A cat may stand on this toy's deck, right above its gears. The centre post carries that weight to the base, guides the turning output gear and keeps it from rising.

Heights are from the base's inner floor, all on one axis:
- The plastic base has a blind hole, 4.95 mm wide, from 2 to 8.5 mm. Above that a bore of 6.05 to 6.3 mm runs to 21 mm.
- The output gear's top is at 43.6 mm; the last 6 mm of its bore are 6.2 mm wide. It must turn freely, but its teeth foul if it rises by 0.6 mm.
- The deck's hub has its lower face, 11.6 mm across, at 45.8 mm and a 6.05 mm socket up to 57.6 mm. The deck must not rock.

Loads: 60 N down from the deck, 13 N up from the gear. The post goes in from above, after the gear. 100,000 a year, in dry rooms.

Steel keeps a 6 mm post stiff and gives the gear a smooth bearing. Turned from bar, the collar would need 9 mm stock, 2.25 times the section of the shaft. At 100,000 a year, cold heading from wire is cheaper: one blow extrudes the foot, the next upsets the collar. The steel is C10C, nickel plated.

The foot is 5 mm across and 7 mm long, and knurled, so it grips the plastic hole against the gear's 13 N.

The collar does two jobs. Its underside is at 44 mm, which lets the gear float by 0.4 mm, less than the 0.6 mm at which teeth foul. Its top is at 45.8 mm and carries the deck. It is 9 mm across; with the socket's chamfer, 60 N presses on about 27 mm², or 2.2 MPa.

Above it, 11.2 mm of shaft stands in the socket with 0.05 mm of play, which stops rocking. It ends 0.6 mm short of the socket's floor, so only the collar carries.

The part in CadQuery (millimetres):

```python
"""Centre post, upright; z = 0 lies 5 mm below the base's inner floor."""

import cadquery as cq

SPINDLE_TOP = 48.6
POST_D = 6
POST_Z = 7
POST_TOP = 62
POST_FOOT_D = 5
POST_FOOT_L = 7
POST_COLLAR_D, POST_COLLAR_H, SPINDLE_FLOAT = 9, 1.8, 0.4  # the gears' faces would meet at 0.6
POST_COLLAR_Z = SPINDLE_TOP + SPINDLE_FLOAT
DECK_HUB_Z = POST_COLLAR_Z + POST_COLLAR_H


def post_profile():
    """The centre post as (radius, z)."""
    r, foot, step, rim = POST_D / 2, POST_FOOT_D / 2, POST_Z + POST_FOOT_L, POST_COLLAR_D / 2
    return [
        (0, POST_Z),
        (foot - 0.3, POST_Z),
        (foot, POST_Z + 0.5),
        (foot, step),
        (r, step + 1),
        (r, POST_COLLAR_Z),
        (rim, POST_COLLAR_Z),
        (rim, DECK_HUB_Z),
        (r, DECK_HUB_Z),
        (r, POST_TOP - 0.6),
        (r - 0.6, POST_TOP),
        (0, POST_TOP),
    ]


result = cq.Workplane("XZ").polyline(post_profile()).close().revolve(360, (0, 0), (0, 1))
```
